Grit must be kept from a strut's rod seal by this part, which bridges the gap between the body tube and a foam buffer on the rod. Measured from the lower edge of a groove in the 52 mm tube (49.8 mm across, 5 mm wide), the buffer's own groove, 42 mm across and 1.3 mm wide, starts at 74.7 mm and drops about 2 mm when the foam is crushed. Inside the part, the tube and its rod guide end at 34 mm, and a 44 mm cap stands on the guide and carries the buffer. A coil spring of 61.5 mm bore surrounds the part, and at full stroke a 55 mm bore in the spring's upper seat comes down to 70 mm; it must go on by hand, live with ozone, salt and cold, and be supplied 1,500 times a year.

A moulded TPE sleeve stretches over both grooves by hand and needs no clips. The plain wall and the top lip are 1.3 mm thick, which fits the buffer's groove; the folds' flanks are about 1 mm.

At the bottom a bead of 50.6 mm bore snaps into the tube's groove, 0.7 mm a side under the tube's surface. On the mould's core the bead is undercut by 1.4 mm a side and the folds by 3.5 mm. The core's 53.4 mm crests must come out through the folds' 46.4 mm roots, which stretches the sleeve by 15%; soft TPE bears that once the outer mould has opened. At the top a lip with a 42 mm hole lies in the buffer's groove.

The outside is 56 mm, leaving 2.75 mm to the spring. A plain skirt covers the first 33 mm. Seven folds, 3.5 mm deep and 5.3 mm apart, follow, so the sleeve can shorten with the foam without pushing its lip out. Inside, they clear the 44 mm cap by 1.2 mm a side. Above them the neck narrows to 52 mm. The topmost fold still brushes the 55 mm seat at full stroke; the material is soft, and I accept the rub.

The model, in FreeCAD:

```python
"""Dust boot. Height 0 is its lower edge, 1 mm above the lower edge of the tube's groove."""

import FreeCAD as App
import Part
from FreeCAD import Vector

EDGE = 0.3  # turned edges are broken by this
BOOT_D = 56
BOOT_SKIRT = 33
BOOT_WALL = 1.3
FOLDS = 7
FOLD_PITCH = 5.3
FOLD_DEPTH = 3.5
BOOT_NECK_D = 52
BOOT_L = 75
BUMP_WAIST = 42
BOOT_BEAD = 50.6


def turned(*rows):
    """Revolves a half section. A row is (diameter, height)."""
    points = [Vector(d / 2, 0, z) for d, z in rows]
    section = Part.Face(Part.makePolygon(points + points[:1]))
    return section.revolve(Vector(0, 0, 0), Vector(0, 0, 1), 360)


def boot_skin(inset):
    """The rows of the boot's outside, or of its inside, from skirt to neck."""
    crest, root = BOOT_D - 2 * inset, BOOT_D - 2 * inset - 2 * FOLD_DEPTH
    flat = 0.75 - inset * 0.35
    rows = [(crest, 0), (crest, BOOT_SKIRT - inset * 0.35)]
    for k in range(FOLDS):
        z = BOOT_SKIRT + k * FOLD_PITCH - 0.75
        rows += [
            (root, z + FOLD_PITCH / 2 - 0.8 + flat),
            (root, z + FOLD_PITCH / 2 + 0.8 - flat),
            (crest, z + FOLD_PITCH - flat),
            (crest, z + FOLD_PITCH + flat),
        ]
    return rows + [(BOOT_NECK_D - 2 * inset, rows[-1][1] + 1.5), (BOOT_NECK_D - 2 * inset, BOOT_L - inset)]


skirt_edge = (BOOT_D - 2 * EDGE, 0), (BOOT_D, EDGE)
neck_edge = (BOOT_NECK_D, BOOT_L - EDGE), (BOOT_NECK_D - 2 * EDGE, BOOT_L)
bead = (BOOT_D - 2 * BOOT_WALL, 5), (BOOT_BEAD, 2.5), (BOOT_BEAD, 0)  # snaps into the tube's groove

result = turned(
    *skirt_edge,
    *boot_skin(0)[1:-1],
    *neck_edge,
    (BUMP_WAIST, BOOT_L),
    (BUMP_WAIST, BOOT_L - BOOT_WALL),
    *boot_skin(BOOT_WALL)[:0:-1],
    *bead,
)
Part.show(result)
```
